Inside a helicopter's battery, a gap of 2.2 mm between a stiff insulating film and the folded metal skin must be filled, so that the film stays pressed on the cells' plates and nothing rattles. The skin is slid on lengthwise over the finished inside, by some 600 mm. Heights count from the pack's underside, lengths from its middle. Posts 4.5 mm across stand at x = ±234.15, at heights of 5.5 and 58.5 mm. The end caps' tongues slant from x = 252 at 3.5 mm height to 287.5 at 50 mm, and rise straight from there. Flat sensors 0.5 mm thick lie on the film in places. Two go into each pack, 300 a year.

The filling has to press gently: enough to hold the film, but not so hard that the sliding skin drags it off. Foam sheet 2.5 mm thick in a 2.2 mm gap is squeezed by 0.3 mm, about an eighth. It also yields over the flat sensors. Plain foam burns readily, and this one lies beside lithium-ion cells. So I order a soft, flame-retardant polyurethane foam, rated UL 94 HF-1 at 2.5 mm: once the flame is taken away, it goes out within seconds. The rating depends on the thickness, so the order names both.

I stick the pad to the film before the skin goes on. It is 565 mm long and 47 mm high, and lies from 8.5 to 55.5 mm, so it passes between the lower and the upper posts with 0.75 mm to spare and needs no holes. The ends slant with the caps' tongues and stay at least 3 mm clear of them.

The corners are rounded to 2 mm, which leaves the sliding skin no sharp tip to lift. Such a plain outline suits a steel-rule die: the tool is cheap, and it cuts foam cleanly. The shape is the same at both ends, so one pad fits either side.

The part in FreeCAD (millimetres):

```python
"""Cell pad. Here z counts from the floor under the helicopter: the pack's underside lies at z = 93. The face on the film lies at y = 0."""

import FreeCAD as App
import Part
from FreeCAD import Vector

CELL_PAD_T = 2.5  # soft polyurethane foam, UL 94 HF-1 at this thickness
TAB_X = 283.5


def both_sides(points):
    """Half an outline, followed by its mirror image in the first coordinate."""
    return [*points, *((-x, z) for x, z in reversed(points))]


def make_cell_pad():
    points = [Vector(x, 0, z) for x, z in both_sides([(248, 101.5), (TAB_X - 1, 142), (TAB_X - 1, 148.5)])]
    foam = Part.Face(Part.makePolygon(points + points[:1])).extrude(Vector(0, CELL_PAD_T, 0))
    corners = [e for e in foam.Edges if e.BoundBox.YLength > CELL_PAD_T / 2]
    return foam.makeFillet(2, corners)


result = make_cell_pad()
Part.show(result)
```
